This part ties an SK40 tool holder to a machining centre's drawbar and passes coolant; 20,000 a year. The holder's end face is zero.

Holder side: end face 24.5 mm across; 17 H7 counterbore, 6 mm deep, its 60° mouth opened to 19 mm; then M16 x 2 to 28 mm. An O-ring 14 x 1.5 must seal in the counterbore against 70 bar, pushed towards the end face. Tightening: 50 N·m, 19 mm open spanner.

Drawbar side: 15 mm head, 10 mm neck (both +0/-0.1), 45° pull face with its outer edge at 25 mm, end face at 32 mm. Steel fingers slide on the pull face. The drawbar knocks on the end face; a coolant tube seals there, 5.5 to 8.5 mm across.

Pull is 12 kN, with no yield at 30 kN. Coolant: 20 l/min, losing 10 bar at most. It mustn't rust in storage.

Sliding fingers want a hard skin and a 30 kN pull wants a tough core, so I turn it from 20MnCr5 bar, case-harden it, blacken it against rust, and grind head, neck, pilot and seat between 60° centres. Grinding takes the black off those faces and they would rust in storage, so each finished stud must be oiled all over before it is packed.

A 4 mm bore loses about 7 bar. It leaves 64 mm² at the thinnest neck, 9.9 mm across: 466 MPa at 30 kN, against an expected core yield of 750 MPa. R3 under the head and R5 at the flange ease the stress.

The flange is 23 mm across, inside the holder's end. Its two flats stop 1.8 mm above the seat; cut through, they would be narrower than the 19 mm mouth and break the seat ring.

The ring's groove has a 14.6 mm root, for 18% squeeze. Its backing land ends 1.78 mm deep, just past the mouth's 1.73 mm.

The 30° lead-in leaves the end face flat to 9.2 mm, enough for the coolant tube.

The part in FreeCAD (millimetres):

```python
"""Stud."""

import math

import FreeCAD as App
import Part
from FreeCAD import Vector

head_top = 32
gauge_length = 25  # seat to the outer edge of the pull face
head_d = 15
lead_length = 4
lead_angle = 30
rim_r = 1
pull_angle = 45
neck_d = 10
under_head_r = 3  # behind the head
neck_foot_r = 5
neck_foot_d = 9.9  # the blend dips under the ground neck, and the wheel runs out into it
flange_d = 23
flange_t = 6
bevel_width = 1
bevel_angle = 30
bevel_r = 0.5
seat_chamfer = 0.5
across_flats = 18.9
lip_t = 1.8  # the flats stop here and leave the seat a full ring
flat_foot_r = 1
pilot_d = 16.99
pilot_length = 5
pilot_chamfer = 0.2
undercut_width = 1.2
undercut_depth = 0.4
undercut_r = 0.5
groove_z = -2.8
groove_width = 1.85
groove_d = 14.6
groove_r = 0.2
groove_chamfer = 0.1
thread_d = 16
shank_length = 25
relief_d = 13
relief_length = 4
relief_root_r = 1  # DIN 76 for this pitch
tip_length = 1  # plain, at the relief's diameter
tip_chamfer = 0.2
bore_d = 4
centre_d = 4.7  # the same at the tip
centre_angle = 60
face_d = head_d - 2 * lead_length * math.tan(math.radians(lead_angle))
land_top = head_top - lead_length
neck_top = gauge_length - (head_d - neck_d) / 2 / math.tan(math.radians(pull_angle))
foot_centre = (neck_foot_d / 2 + neck_foot_r, flange_t + neck_foot_r)
foot_top = foot_centre[1] + math.sqrt(neck_foot_r**2 - (foot_centre[0] - neck_d / 2) ** 2)
bevel_z = flange_t - bevel_width * math.tan(math.radians(bevel_angle))
undercut_d = pilot_d - 2 * undercut_depth
relief_end = -pilot_length - relief_length
thread_end = tip_length - shank_length
thread_chamfer = (thread_d - relief_d) / 2
centre_depth = centre_d / 2 / math.tan(math.radians(centre_angle / 2))  # to the cone's apex


def outline(corners):
    """Edges from the first corner to the last in the YZ plane, with the blends as arcs."""
    points = [Vector(0, r, z) for r, z, _ in corners]
    edges = []
    start = points[0]
    for i in range(1, len(corners) - 1):
        corner = points[i]
        blend = corners[i][2]
        if blend:
            u = (points[i - 1] - corner).normalize()
            v = (points[i + 1] - corner).normalize()
            half_angle = u.getAngle(v) / 2
            arc_start = corner + u * (blend / math.tan(half_angle))
            arc_end = corner + v * (blend / math.tan(half_angle))
            arc_mid = corner + (u + v).normalize() * (blend / math.sin(half_angle) - blend)
            edges.append(Part.makeLine(start, arc_start))
            edges.append(Part.Arc(arc_start, arc_mid, arc_end).toShape())
            start = arc_end
        else:
            edges.append(Part.makeLine(start, corner))
            start = corner
    edges.append(Part.makeLine(start, points[-1]))
    return edges


# Corners of the half section from tip to head: radius, height, blend
shank_corners = [
    (0, -shank_length, 0),
    (relief_d / 2 - tip_chamfer, -shank_length, 0),
    (relief_d / 2, tip_chamfer - shank_length, 0),
    (relief_d / 2, thread_end, 0),
    (thread_d / 2, thread_end + thread_chamfer, 0),
    (thread_d / 2, relief_end - thread_chamfer, 0),
    (relief_d / 2, relief_end, relief_root_r),
    (relief_d / 2, -pilot_length, relief_root_r),
    (pilot_d / 2 - pilot_chamfer, -pilot_length, 0),
    (pilot_d / 2, pilot_chamfer - pilot_length, 0),
    (pilot_d / 2, -undercut_width, 0),
    (undercut_d / 2, undercut_depth - undercut_width, undercut_r),
    (undercut_d / 2, 0, undercut_r),
    (flange_d / 2 - seat_chamfer, 0, 0),
    (flange_d / 2, seat_chamfer, 0),
    (flange_d / 2, bevel_z, bevel_r),
    (flange_d / 2 - bevel_width, flange_t, bevel_r),
    (foot_centre[0], flange_t, 0),
]
head_corners = [
    (neck_d / 2, foot_top, 0),
    (neck_d / 2, neck_top, under_head_r),
    (head_d / 2, gauge_length, 0),
    (head_d / 2, land_top, 0),
    (face_d / 2, head_top, rim_r),
    (0, head_top, 0),
]

# Turned body
neck_foot = Part.Arc(  # blend from neck to flange
    Vector(0, foot_centre[0], flange_t),
    Vector(0, neck_foot_d / 2, foot_centre[1]),
    Vector(0, neck_d / 2, foot_top),
).toShape()
centre_line = Part.makeLine(Vector(0, 0, head_top), Vector(0, 0, -shank_length))
half = Part.Wire(outline(shank_corners) + [neck_foot] + outline(head_corners) + [centre_line])
stud = Part.Face(half).revolve(Vector(0, 0, 0), Vector(0, 0, 1), 360)

# O-ring groove with broken edges
groove_bottom = groove_z - groove_width / 2
groove_top = groove_z + groove_width / 2
groove_edges = outline([
    (flange_d / 2, groove_bottom, 0),
    (groove_d / 2, groove_bottom, groove_r),
    (groove_d / 2, groove_top, groove_r),
    (flange_d / 2, groove_top, 0),
])
groove_edges.append(
    Part.makeLine(Vector(0, flange_d / 2, groove_top), Vector(0, flange_d / 2, groove_bottom))
)
groove = Part.Face(Part.Wire(groove_edges)).revolve(Vector(0, 0, 0), Vector(0, 0, 1), 360)
stud = stud.cut(groove)
rims = [
    e
    for e in stud.Edges
    if isinstance(e.Curve, Part.Circle)
    and abs(e.Curve.Radius - pilot_d / 2) < 1e-4
    and abs(abs(e.Curve.Center.z - groove_z) - groove_width / 2) < 1e-4
]
stud = stud.makeChamfer(groove_chamfer, rims)

# Coolant bore and centres
stud = stud.cut(Part.makeCylinder(bore_d / 2, head_top + shank_length, Vector(0, 0, -shank_length)))
for z, direction in ((head_top, -1), (-shank_length, 1)):
    centre = Part.makeCone(centre_d / 2, 0, centre_depth, Vector(0, 0, z), Vector(0, 0, direction))
    stud = stud.cut(centre)

# Spanner flats
flat = Part.makeBox(flange_d, flange_t, flange_t, Vector(-flange_d / 2, across_flats / 2, lip_t))
flat_foot = Vector(0, across_flats / 2, lip_t)
flat = flat.makeFillet(
    flat_foot_r, [e for e in flat.Edges if (e.CenterOfMass - flat_foot).Length < 1e-4]
)
stud = stud.cut(flat)
stud = stud.cut(flat.mirror(Vector(0, 0, 0), Vector(0, 1, 0)))

result = stud
Part.show(result)
```
